Welding fixtures of many kinds bolt to this turning table, which also passes 300 A of welding current down to the gear wheel under it. 40 a year.

- Load: 400 kg, centre 130 mm off the face and 20 mm off the middle, in any attitude.
- Spindle below: a 59.96 mm spigot rises 4.5 mm into the table. Six M10 screws on a 90 mm circle, the first at 30 degrees, go down through table and wheel.
- An air line comes up through a 30 mm bore.
- Fixtures use M12 nuts for 14 mm T-slots, 22 mm wide and 8 mm high under the lip. The first fixture has nuts at (±49, ±85) and two 8 mm dowels at (120, 85) and (-120, -85), standing out 10 mm.
- A sheet skirt of 400.6 mm inside diameter is screwed to the rim with six M5 screws, 12 mm above the underside.

Upright, the load pulls at the nuts: 3,924 N x 0.13 m over rows 98 mm apart, the worst way round, is 5.2 kN, or 2.6 kN a nut. A 9 mm lip over each nut carries that easily.

I start from ground C45 plate, 25 mm thick, cut by laser to a 400 mm disc, so the faces need no further work. Six T-slots are milled in from the rim and end short of the hub screws, whose heads are sunk. The slots are 18 mm deep and leave a 7 mm floor; the standard depth is 23 mm, so long bolts will touch bottom. Such a bolt feels tight but leaves the fixture loose, and the load can fall when the table tips. So BOLT MAX 17 DEEP is engraved in the face beside each slot, as deep as the rings and to be read from the rim: at 17 mm below the face a bolt is level with the underside of the nut, and 1 mm clear of the floor. The mark warns but can't stop a long bolt, so whoever fits a fixture must measure its bolts. Four of the six slots take the nuts of the first fixture. The skirt's threads sit between the slots. Three shallow rings, at 160, 240 and 320 mm, help to centre the work by eye.

CAD program (FreeCAD, mm):

```python
"""Table."""

import math

import FreeCAD as App
import Part
from FreeCAD import Vector

BEARING_BORE = 60
SPINDLE_BORE = 30
HUB_PCD = 90
SPIGOT_H = 4.5
WHEEL_Z = 75.5
WHEEL_T = 19.5
TABLE_D, TABLE_T, TABLE_RINGS = 400, 25, (160, 240, 320)  # ground plate bolted to the spindle, not one casting with it
TABLE_Z = WHEEL_Z + WHEEL_T + TABLE_T
T_SLOTS, T_SLOT_FROM, T_THROAT, T_LIP, T_WIDE, T_HIGH = 6, 80, 14, 9, 24, 9  # throat and wide part as DIN 650, size 14; the lip is thinner, so the slot is 18 deep and not 23
SKIRT_SCREW_Z = 107
BEARER_Y = 85
TABLE_DOWELS = 240
DOWEL_OUT = 10
PITCH = {3: 0.5, 4: 0.7, 5: 0.8, 6: 1, 8: 1.25, 10: 1.5, 12: 1.75}
CORE = {3: 2.5, 4: 3.3, 5: 4.2, 6: 5, 8: 6.8, 10: 8.5, 12: 10.2}
CLEAR = {3: 3.4, 4: 4.5, 5: 5.5, 6: 6.6, 8: 9, 10: 11, 12: 13.5}
COUNTERBORE = {5: 10, 6: 11, 8: 15, 10: 18, 12: 20}
UP = Vector(0, 0, 1)
DOWN = Vector(0, 0, -1)


def cos(angle):
    return math.cos(math.radians(angle))


def sin(angle):
    return math.sin(math.radians(angle))


def circle(pcd, count, start=0, at=(0, 0)):
    return [(at[0] + pcd / 2 * cos(start + 360 * k / count), at[1] + pcd / 2 * sin(start + 360 * k / count)) for k in range(count)]


HUB_SCREWS = circle(HUB_PCD, 6, 30)
SKIRT_ANGLES = [360 * (k + 0.5) / T_SLOTS for k in range(T_SLOTS)]
RING_GROOVE = (2, 0.5)
BOLT_REACH = T_LIP + 8  # below the face: level with the underside of a T-nut, and 1 mm clear of the slot's floor
BOLT_MARK_R, BOLT_MARK_TURN, BOLT_MARK_SIZE = 174, 16, 7  # outside the rings, and so many degrees past each slot


class Bow:
    """A smooth curve between the corners before and after it."""

    def __init__(self, poles, ratio=1):
        self.poles = poles
        self.ratio = ratio


# Letters in 1/2048 of the text size: advance, outline, then the islands.
GLYPHS = {
    "B": (1405,
          [(201, 0), (201, 1493), (717, 1493),
           Bow([(948, 1493), (1198, 1301), (1198, 987), (1070, 825)], 137 / 177), (946, 805),
           Bow([(1095, 773), (1260, 570), (1260, 218), (988, 0)], 200 / 152), (737, 0)],
          [(403, 713), (403, 166), (727, 166), Bow([(890, 166), (1047, 301), (1047, 580), (890, 713)]), (727, 713)],
          [(403, 1327), (403, 877), (702, 877), Bow([(850, 877), (995, 988), (995, 1215), (850, 1327)]), (702, 1327)]),
    "O": (1612,
          [(807, 1520), Bow([(1121, 1520), (1497, 1099), (1497, 392), (1121, -29), (492, -29), (115, 391), (115, 1099), (492, 1520)])],
          [(807, 1356), Bow([(587, 1356), (328, 1028), (328, 463), (587, 135), (1027, 135), (1284, 463), (1284, 1028), (1027, 1356)])]),
    "L": (1141, [(201, 1493), (403, 1493), (403, 170), (1130, 170), (1130, 0), (201, 0)]),
    "T": (1251, [(-6, 1493), (1257, 1493), (1257, 1323), (727, 1323), (727, 0), (524, 0), (524, 1323), (-6, 1323)]),
    " ": (651,),
    "M": (1767, [(201, 1493), (502, 1493), (883, 477), (1266, 1493), (1567, 1493), (1567, 0), (1370, 0), (1370, 1311),
                 (985, 287), (782, 287), (397, 1311), (397, 0), (201, 0)]),
    "A": (1401,
          [(586, 1493), (815, 1493), (1384, 0), (1174, 0), (1038, 383), (365, 383), (229, 0), (16, 0)],
          [(700, 1294), (426, 551), (975, 551)]),
    "X": (1403, [(129, 1493), (346, 1493), (717, 938), (1090, 1493), (1307, 1493), (827, 776), (1339, 0), (1122, 0),
                 (702, 635), (279, 0), (61, 0), (594, 797)]),
    "1": (1303, [(254, 170), (584, 170), (584, 1309), (225, 1237), (225, 1421), (582, 1493), (784, 1493), (784, 170),
                 (1114, 170), (1114, 0), (254, 0)]),
    "7": (1303, [(168, 1493), (1128, 1493), (1128, 1407), (586, 0), (375, 0), (885, 1323), (168, 1323)]),
    "D": (1577,
          [(201, 0), (201, 1493), (616, 1493), Bow([(1050, 1493), (1456, 1132), (1456, 362), (1048, 0)]), (616, 0)],
          [(403, 1327), (403, 166), (647, 166), Bow([(956, 166), (1243, 446), (1243, 1048), (956, 1327)]), (647, 1327)]),
    "E": (1294, [(201, 1493), (1145, 1493), (1145, 1323), (403, 1323), (403, 881), (1114, 881), (1114, 711), (403, 711),
                 (403, 170), (1163, 170), (1163, 0), (201, 0)]),
    "P": (1235,
          [(201, 0), (201, 1493), (657, 1493), Bow([(908, 1493), (1165, 1266), (1165, 826), (908, 600)]), (657, 600), (403, 600), (403, 0)],
          [(403, 1327), (403, 766), (657, 766), Bow([(798, 766), (952, 912), (952, 1181), (798, 1327)]), (657, 1327)]),
}
KERNING = {"BO": -36, "LT": -282}
ASCENDER, LINE_HEIGHT = 1901, 2384
TEXT_MIDDLE = ASCENDER - LINE_HEIGHT / 2  # middle of the line, above the foot of the letters


def outline(contour, shift, size, z):
    """Closed wire of one contour of a letter."""
    def place(p):
        return Vector((p[0] + shift) * size / 2048, (p[1] - TEXT_MIDDLE) * size / 2048, z)

    edges = []
    for k, item in enumerate(contour):
        after = contour[(k + 1) % len(contour)]
        if isinstance(item, Bow):
            poles = [place(p) for p in [contour[k - 1]] + item.poles + [after]]
            half = len(item.poles) // 2
            knots = [float(n) for n in range(half + 1)] + [half + item.ratio * n for n in range(1, half + 1)]
            curve = Part.BSplineCurve()
            curve.buildFromPolesMultsKnots(poles, [3] + [1] * (len(knots) - 2) + [3], knots, False, 2)
            edges.append(curve.toShape())
        elif not isinstance(after, Bow):
            edges.append(Part.LineSegment(place(item), place(after)).toShape())
    return Part.Wire(edges)


def text(txt, size, z, height):
    """Solid letters that stand on z, with the middle of their line on the z axis."""
    starts, pen = [], 0
    for k, char in enumerate(txt):
        starts.append(pen)
        pen += GLYPHS[char][0] + KERNING.get(txt[k:k + 2], 0)
    letters = []
    for char, start in zip(txt, starts):
        solids = [Part.Face(outline(c, start - pen / 2, size, z)).extrude(UP * height) for c in GLYPHS[char][1:]]
        if solids:
            letters.append(solids[0].cut(solids[1:]) if len(solids) > 1 else solids[0])
    return Part.makeCompound(letters)


def slot(wide, z, height):
    """Slot along x with a round inner end, open at the rim."""
    r, end = wide / 2, T_SLOT_FROM + TABLE_D / 2
    a, b = Vector(T_SLOT_FROM, r, z), Vector(T_SLOT_FROM, -r, z)
    c, d = Vector(end, -r, z), Vector(end, r, z)
    wire = Part.Wire([Part.Arc(a, Vector(T_SLOT_FROM - r, 0, z), b).toShape(),
                      Part.LineSegment(b, c).toShape(),
                      Part.LineSegment(c, d).toShape(),
                      Part.LineSegment(d, a).toShape()])
    return Part.Face(wire).extrude(UP * height)


table = Part.makeCylinder(TABLE_D / 2, TABLE_T)
for z, wide, deep in ((TABLE_T, T_THROAT, T_LIP), (TABLE_T - T_LIP, T_WIDE, T_HIGH)):
    cutter = slot(wide, z - deep, deep)
    for k in range(T_SLOTS):
        table = table.cut(cutter.rotated(Vector(0, 0, 0), UP, 360 * k / T_SLOTS))

# centring rings, and the bolts' limit beside each slot
groove_z = TABLE_T - RING_GROOVE[1]
for d in TABLE_RINGS[::-1]:
    ring = Part.makeCylinder((d + RING_GROOVE[0]) / 2, 1, Vector(0, 0, groove_z))
    ring = ring.cut(Part.makeCylinder((d - RING_GROOVE[0]) / 2, 1, Vector(0, 0, groove_z)))
    table = table.cut(ring)
mark = text(f"BOLT MAX {BOLT_REACH} DEEP", BOLT_MARK_SIZE, groove_z, 1)
for k in range(T_SLOTS):
    a = BOLT_MARK_TURN + 360 * k / T_SLOTS
    place = App.Placement(Vector(BOLT_MARK_R * cos(a), BOLT_MARK_R * sin(a), 0), App.Rotation(UP, a + 90))
    table = table.cut(mark.transformed(place.toMatrix()).Solids)

# bore and spigot
holes = [Part.makeCylinder(SPINDLE_BORE / 2, TABLE_T),
         Part.makeCylinder(BEARING_BORE / 2, SPIGOT_H + 0.5)]
# hub screws, sunk from the top
for x, y in HUB_SCREWS:
    holes.append(Part.makeCylinder(CLEAR[10] / 2, TABLE_T, Vector(x, y, 0)))
    holes.append(Part.makeCylinder(COUNTERBORE[10] / 2, 10 + 1, Vector(x, y, TABLE_T), DOWN))
# dowels, reamed after a deeper pilot
for side in (-1, 1):
    p = Vector(side * TABLE_DOWELS / 2, side * BEARER_Y, TABLE_T)
    holes.append(Part.makeCylinder(8 / 2, DOWEL_OUT + 2, p, DOWN))
    holes.append(Part.makeCylinder((8 - 0.2) / 2, DOWEL_OUT + 2 + 1.5, p, DOWN))
# tapped holes in the rim
for a in SKIRT_ANGLES:
    p = Vector(TABLE_D / 2 * cos(a), TABLE_D / 2 * sin(a), SKIRT_SCREW_Z - TABLE_Z + TABLE_T)
    way = Vector(-cos(a), -sin(a), 0)
    # start outside the curved rim
    holes.append(Part.makeCylinder(5 / 2, 12 + 1, p - way, way))
    holes.append(Part.makeCylinder(CORE[5] / 2, 12 + 3 * PITCH[5], p, way))
for hole in holes:
    table = table.cut(hole)

result = table.removeSplitter()
Part.show(result)
```
